Design the connection between the pump's casing and the installer's rising pipe. The casing is a horizontal cylinder of 304 sheet, 126 mm outside and 2 mm thick, with a 26 mm hole in its top. From the casing's axis, the port's upper face must be 90 mm up, level and centred over the hole. The pipe's thread is G1, so the socket is Rp 1 to ISO 7-1 with 19 mm of full thread. Fitters will lean on the pipe with a wrench, and that pull ends up in the thin casing. The joint is permanent. A clamping flange stands 24 mm ahead of the hole's centre, and the motor's lugs begin 30 mm behind it. Pressure is 16 bar in service and 24 bar at proof, in cold drinking water. Quantity: 20,000 a year.

A 2 mm casing wall is the weak partner here, so the pipe's pull is spread before it gets there. The port widens from 40 to 45 mm at its foot, with a 2.4 mm radius in the corner. At 45 mm it still clears the clamping flange by 1.5 mm.

It is turned from 304 tube, like the casing, so the two can be laser welded. The foot is milled to a saddle of 63 mm radius that lies on the cylinder. That makes the port 27 mm long over the casing's crown and about 31 mm at the sides.

Inside, 19 mm of thread and 4 mm of run-out lead through a cone to a 26 mm bore, which matches the casing's hole. Two grooves, 0.4 mm deep, run round the outside. Under them the wall over the thread is 3.0 mm thick and carries 2.4 x 16.6/3.0 = 13 MPa at proof.

The model, in FreeCAD:

```python
"""Outlet port, drawn upside down: its upper face is at z = 0 and the casing's axis at z = 90, along x."""

import math

import FreeCAD as App
import Part
from FreeCAD import Vector

PORT_D = 40
PORT_BORE = 26
PIPE_D = 33.25
PIPE_CORE = 30.5
PIPE_DEPTH = 19
PIPE_RUNOUT = 4
OUTLET_H = 90
OUTLET_L = 32
OUTLET_GROOVES = (14.5, 18)
FLARE_D = 45
FLARE_Z = 26
FLARE_FILLET = 2.4
SLEEVE_R = 63


def make_ring(d, hole, length, z):
    base = Vector(0, 0, z)
    return Part.makeCylinder(d / 2, length, base).cut(Part.makeCylinder(hole / 2, length, base))


# (radius, z) corners
PORT_MOUTH = [(PIPE_D / 2 + 1, 0), (PIPE_D / 2, 1), (PIPE_D / 2, PIPE_DEPTH), (PIPE_CORE / 2, PIPE_DEPTH),
              (PIPE_CORE / 2, PIPE_DEPTH + PIPE_RUNOUT), (PORT_BORE / 2, PIPE_DEPTH + PIPE_RUNOUT + 2)]
# spreads the pipe's load
FLARE = [(FLARE_D / 2, OUTLET_L), (FLARE_D / 2, FLARE_Z), (PORT_D / 2 + FLARE_FILLET, FLARE_Z)]

outline = [(PORT_D / 2, FLARE_Z - FLARE_FILLET), (PORT_D / 2, 0.5), (PORT_D / 2 - 0.5, 0),
           *PORT_MOUTH, (PORT_BORE / 2, OUTLET_L), *FLARE]
points = [Vector(r, 0, z) for r, z in outline]

# the fillet under the flare closes the section
reach = FLARE_FILLET * (1 - math.sqrt(0.5))
middle = Vector(PORT_D / 2 + reach, 0, FLARE_Z - reach)
fillet = Part.Arc(points[-1], middle, points[0]).toShape()
section = Part.Face(Part.Wire(Part.makePolygon(points).Edges + [fillet]))
part = section.revolve(Vector(0, 0, 0), Vector(0, 0, 1), 360)

for z in OUTLET_GROOVES:
    part = part.cut(make_ring(PORT_D + 1, PORT_D - 0.8, 0.9, z))

saddle = Part.makeCylinder(SLEEVE_R, 2 * PORT_D, Vector(-PORT_D, 0, OUTLET_H), Vector(1, 0, 0))
part = part.cut(saddle)

result = part.removeSplitter()
Part.show(result)
```
